Two of these bearings carry the middle joint of each finger in a hand prosthesis, 1,200 a year. A 12 mm aluminium tube with a 1 mm wall has a 3.5 mm cross hole, 1 mm below its centre line. Inside the tube sits an acetal plug with the same hole, and nothing else holds the plug. A fork with a 14.8 mm gap straddles the tube, and its axle, 2.45 mm in diameter, swings 111° in the bearings. A knock on the fingertip loads each one with about 155 N. The joint gets little grease, and the bearing's outer end can be seen beside a nickel-plated axle.

A 1 mm wall is too thin to be a bearing, and bare aluminium would wear. I press a flanged bush in from each side.

The sleeve is 2.5 mm long. It passes the wall and reaches about 1.4 mm into the plug, so the two bushes also pin the plug in place. The outside has 0.03 mm of interference.

The flange fills the space between tube and fork: (14.8 - 12) / 2 = 1.4 mm, less 0.05 mm so that the joint turns freely. It centres the fork and stops the bush from working out. At 4.3 mm across it covers the edge of the hole.

Sleeve and flange together are 3.85 mm long, and the 0.2 mm lead-in at the bore's mouth leaves the axle 3.65 mm of that. At 155 N the pressure is 155 / (2.5 × 3.65) = 17 MPa, modest for a slow hinge. Nickel silver serves as a bearing metal here and matches the plated axle where it shows; bronze would stand out yellow. It is turned complete from bar.

CAD program (OpenSCAD, mm):

```openscad
// Middle bush.

$fn = 96;

PRESS = 0.03;
LEAD_IN = 0.3;
BUSH_FLANGE = 1.35;
MIDDLE_D = 2.5;
MIDDLE_BUSH_D = 3.5;
MIDDLE_BUSH_LENGTH = 2.5;
MIDDLE_FLANGE_D = 4.3;


// The flange stands on z = 0 and spaces the fork from the housing, so the bush can't work out.
module flanged_bush(bore_d, d, length, flange_d) {
    r = (d + PRESS) / 2;
    mouth = bore_d + 0.4;  // diameter of the bore's 90 degree lead-in
    rotate_extrude()
        polygon([
            [bore_d / 2, -length],
            [r - 0.2, -length],
            [r, LEAD_IN - length],
            [r, 0],
            [flange_d / 2, 0],
            [flange_d / 2, BUSH_FLANGE - LEAD_IN],
            [flange_d / 2 - LEAD_IN, BUSH_FLANGE],
            [mouth / 2, BUSH_FLANGE],
            [bore_d / 2, BUSH_FLANGE - (mouth - bore_d) / 2]
        ]);
}


flanged_bush(MIDDLE_D, MIDDLE_BUSH_D, MIDDLE_BUSH_LENGTH, MIDDLE_FLANGE_D);
```
